Two stacked high-voltage boards of 94 x 104 mm are to be embedded in 0.35 litres of silicone, and this part holds the liquid until it cures, then stays on as a flame-retardant insulating skin. It is bonded to a flat metal plate, from which four standoffs of 4.2 mm diameter rise at 84 x 94 mm; the lower board's underside is 8 mm above the plate and the transformer on that board ends 34 mm above the plate. Screws beside it must be reached from above, which limits it to 105 mm wide, and neighbouring walls limit it to 116 mm long. At 300 a year, the budget has no room for an injection mould.

Without money for an injection mould, I vacuum form the cup from flame-retardant ABS sheet over a simple raised tool. Forming thins the sheet, so I count on a wall of about 1.4 mm.

The inside is 96 x 106 mm at the floor, which leaves 1 mm round the boards. The sides open at 3° to release from the tool. At the top the outside is about 103 x 113 mm, within the room given. Corners have 5 mm radii and the floor edge 3 mm, because sharp corners would thin the sheet further.

A depth of 42 mm puts the rim about 9 mm above the transformer. The cup holds about 0.44 litres, so 0.35 litres of silicone leaves 0.09 for boards, components and a margin at the rim. Four drilled 4.5 mm holes pass the standoffs; the bonding silicone seals the narrow gap round them.

The model, in OpenSCAD:

```openscad
// Potting cup. z = 0 is the inside of its floor; the underside, bonded to the plate, is at z = -CUP_WALL.

$fn = 96;

M4_CLEAR = 4.5;
BOARD_INSET = 5;
CUP_W = 96;
CUP_D = 106;
CUP_H = 42;
CUP_R = 5;
CUP_FILLET = 3;
CUP_DRAFT = 3;
CUP_WALL = 1.4;
HV_W = 94;
HV_D = 104;

ARC_STEPS = 24;
eps = 0.01;

function corners(dx, dy) =
    [for (c = [[-1, -1], [1, -1], [1, 1], [-1, 1]]) [c.x * dx / 2, c.y * dy / 2]];

HV_HOLES = corners(HV_W - 2 * BOARD_INSET, HV_D - 2 * BOARD_INSET);

// One drafted corner, rounded at the foot; its radius is nominal at z = 0.
module cup_corner(wall, height) {
    r = CUP_R + wall;
    fillet = CUP_FILLET + wall;
    arc_z = fillet - wall;
    arc_r = r + arc_z * tan(CUP_DRAFT) - fillet / cos(CUP_DRAFT);

    rotate_extrude()
        polygon(concat(
            [[0, -wall]],
            [for (i = [0 : ARC_STEPS])
                let (a = -90 + i * (90 - CUP_DRAFT) / ARC_STEPS)
                [arc_r + fillet * cos(a), arc_z + fillet * sin(a)]],
            [[r + height * tan(CUP_DRAFT), height], [0, height]]
        ));
}

// The cup's hollow, grown by a wall.
module cup_form(wall = 0, height = CUP_H) {
    hull()
        for (p = corners(CUP_W - 2 * CUP_R, CUP_D - 2 * CUP_R))
            translate(p) cup_corner(wall, height);
}

difference() {
    cup_form(CUP_WALL);
    cup_form(height = CUP_H + eps);
    for (p = HV_HOLES)
        translate([p.x, p.y, -CUP_WALL - eps])
            cylinder(h = CUP_WALL + 2 * eps, d = M4_CLEAR);
}
```
